A small conductor joins a fixed 4.5 kV terminal to a round metal cap that users pull off for cleaning and push back on. Current is negligible; the joint must remake itself every time.

Measured from the flat end of the terminal, forwards, and from the cap's axis:

- Terminal: M3 thread in its end, 33 mm from the axis. Screw head 1.65 high.
- Cap: 7.5 mm across, its side free from 6.5 to about 16 mm. It arrives from the front, along its axis.
- Ceramic channel between the two: 8 mm wide, floor level with the terminal's end.
- A plate at 4 kV lies 5 mm above that floor, with a 20 mm hole round the axis. Inside the hole stands a ring of 16 mm bore, also at 4 kV. Keep 1.5 mm from both.
- Warm dry nitrogen and traces of solvent.
- 500 a year.

The joint must spring and stay clean, so one strip of 0.3 mm stainless spring steel does everything. It is laser-cut and bent.

The strip is 6 mm wide, 1 mm clear of each side of the channel. It lies flat on the floor from the terminal, where a 3.2 mm hole takes the M3 screw. With the head on top the stack is 2 mm high, 3 mm below the plate.

Near the axis it turns forwards, with 1.2 mm inside radius, four times the thickness, so that the hard strip does not crack. The upright presses on the cap's side, which it meets between 6.5 and about 11 mm. Bent square, its face would stand 3.75 mm from the axis, the cap's own radius, and only touch, with no force. So the bend stops about 5° short of square, and when free the upright's top, at 10 mm, stands 0.9 mm nearer the axis. The cap then pushes it back against about 0.8 N. The flat bows up by about 1 mm at its inner end, still over 3 mm from the plate.

Its last 2.7 mm lean outwards, by 1.25 mm when free and by 1.5 mm with the cap in. That flare guides the arriving cap past the edge, which when free stands about 0.35 mm outside the cap's side. The flare is 4 mm wide, and its corners stand about 2.1 mm from the ring while the strip is central. Tightening the screw can turn the strip against the channel's side, and one corner then comes to about 1.6 mm. At the strip's full 6 mm it would come to about 1.1 mm, short of the 1.5 mm asked.

CAD program (CadQuery, mm):

```python
"""Entrance contact. z = 0 is the terminal's flat end and +z is forwards; y is counted from the cap's axis.

FWD, here +x, only sets the direction of the strip's width.
"""

import cadquery as cq

FWD = (1, 0, 0)
ENTRANCE_D = 7.5
TERMINAL_R = 33
CONTACT_T = 0.3
PRESS = 0.9  # the upright is drawn free, its top this far inside the cap's side
FLARE_W = 4  # keeps the corners off the ring, even when the strip is turned


def folded(line, t, width, radius):
    """A strip with its width along x, bent to a middle line of (y, z)."""
    points = [cq.Vector(0, *p) for p in line]
    path = cq.Wire.makePolygon(points).fillet(radius + t / 2)
    return (
        cq.Workplane(cq.Plane(origin=points[0], xDir=FWD, normal=points[1] - points[0]))
        .rect(width, t)
        .sweep(cq.Workplane(obj=path))
    )


y = (ENTRANCE_D + CONTACT_T) / 2
result = folded(
    [(TERMINAL_R + 4, CONTACT_T / 2), (y, CONTACT_T / 2), (y - PRESS, 10), (y - PRESS + 1.25, 12.7)],
    CONTACT_T,
    6,
    4 * CONTACT_T,
).cut(cq.Workplane("XY", origin=(0, TERMINAL_R, 0)).circle(1.6).extrude(CONTACT_T, both=True)).cut(
    # both sides of the flare, from just below its bend
    cq.Workplane("XY", origin=(0, y, 9.5))
    .pushPoints([(-FLARE_W / 2 - 2, 0), (FLARE_W / 2 + 2, 0)])
    .rect(4, 8)
    .extrude(4)
)
```
